- A double gear that passes torque on inside the small gearboxes of a robot vacuum. The same piece serves in wheel drives and brush drives.
- It turns freely on a fixed 2 mm steel pin, between two faces 5.9 mm apart.
- Datum: the lower end of the gear. The driving pinion works on the first 2.6 mm; the driven gear lies from 2.9 to 5.5 mm in wheel drives, and from 3.3 to 5.9 mm in brush drives.
- Driver: 12 teeth, module 0.6, 20°, profile shift +0.3, bronze or acetal, 13.2 mm away.
- Driven: acetal, module 0.6, shift −0.3, with 32 teeth at 13.2 mm or 52 teeth at 19.2 mm.
- Worst tooth force: 6.4 N, on the driven gear.
- Speed up to 2,100 rpm. It runs in living rooms, so noise matters.
- Closed case, room humidity.
- 400,000 a year.

Centres fix the tooth counts: 2 × 13.2 / 0.6 = 44, less the driver's 12, leaves a 32-tooth wheel. The same sum gives a 12-tooth pinion on top.

PA6 is chosen because the mates are mostly acetal, and nylon on acetal runs quieter than acetal on itself. At 400,000 a year it is injection moulded in one piece, with three pin gates spaced evenly round the hub, in the floor of the cored ring, so that the teeth fill evenly and stay round.

- The pinion has +0.3 profile shift, since 12 plain teeth would be undercut. The wheel has −0.3 to match.
- In a brush drive the teeth overlap by 2.3 mm. At 6.4 N, with a form factor of 0.25, the pinion's teeth see 6.4 / (0.6 × 2.3 × 0.25) = 19 MPa, which nylon bears.
- A ring 1 mm deep is cored out of the wheel's face, to thin the web.
- The 2.2 mm bore runs 0.2 mm loose on the pin. In damp air it widens with the rest of the gear, so the room for swelling lies in the teeth: about 0.7% of the wheel's 9.6 mm pitch radius is 0.07 mm, which takes 2 × 0.07 × tan 20° = 0.05 mm of the 0.1 mm backlash.
- Overall length is 5.6 mm, for 0.3 mm of end float.

The model, in FreeCAD:

```python
"""Nylon step gear."""

import math
import FreeCAD as App
import Part
from FreeCAD import Vector

PLAY = 0.2  # of the bore on its pin
MODULE, SHIFT, BACKLASH = 0.6, 0.3, 0.1
PINION_TEETH = 12
STEP_TEETH = 32
STEP_FACE = 2.6
STEP_L = 5.6
PIN_D = 2


def polar(r, angle):
    return Vector(r * math.cos(math.radians(angle)), r * math.sin(math.radians(angle)), 0)


def toothed(teeth, shift, module=MODULE, addendum=1):
    """Involute teeth, 20 degrees, the first one on the x axis."""
    pressure = math.radians(20)
    pitch = module * teeth / 2
    base, root, tip = pitch * math.cos(pressure), pitch - module * (addendum + 0.25 - shift), pitch + module * (addendum + shift)
    thickness = module * (math.pi / 2 + 2 * shift * math.tan(pressure)) - BACKLASH / 2

    def half(r):
        roll = math.acos(min(base / r, 1))
        return math.degrees(thickness / (2 * pitch) + math.tan(pressure) - pressure - math.tan(roll) + roll)

    start = max(base, root)
    flank = (start, 0.6 * start + 0.4 * tip, tip)
    pitch_angle = 360 / teeth
    edges = []
    for middle in (k * pitch_angle for k in range(teeth)):
        if root < start:
            edges.append(Part.LineSegment(*[polar(r, middle - half(r)) for r in (root, start)]).toShape())
        edges.append(Part.Arc(*[polar(r, middle - half(r)) for r in flank]).toShape())
        edges.append(Part.Arc(*[polar(tip, middle + way * half(tip)) for way in (-1, 0, 1)]).toShape())
        edges.append(Part.Arc(*[polar(r, middle + half(r)) for r in reversed(flank)]).toShape())
        if root < start:
            edges.append(Part.LineSegment(*[polar(r, middle + half(r)) for r in (start, root)]).toShape())
        edges.append(Part.Arc(*[polar(root, middle + angle) for angle in (half(root), pitch_angle / 2, pitch_angle - half(root))]).toShape())
    return Part.Face(Part.Wire(edges))


def bore(d, depth, lead=0.3):
    """A straight hole with a lead-in chamfer at its mouth."""
    return Part.makeCylinder(d / 2, depth).fuse(Part.makeCone(d / 2 + lead, d / 2, lead))


pinion = toothed(PINION_TEETH, SHIFT)
length = STEP_L

gear = toothed(STEP_TEETH, -SHIFT).extrude(Vector(0, 0, STEP_FACE))
gear = gear.cut(Part.makeCone(7, 6.8, 1).cut(Part.makeCone(3.6, 3.8, 1)))
pinion.translate(Vector(0, 0, STEP_FACE))
gear = gear.fuse(pinion.extrude(Vector(0, 0, length - STEP_FACE))).removeSplitter()
gear = gear.cut(bore(PIN_D + PLAY, length)).removeSplitter()

result = gear
Part.show(result)
```
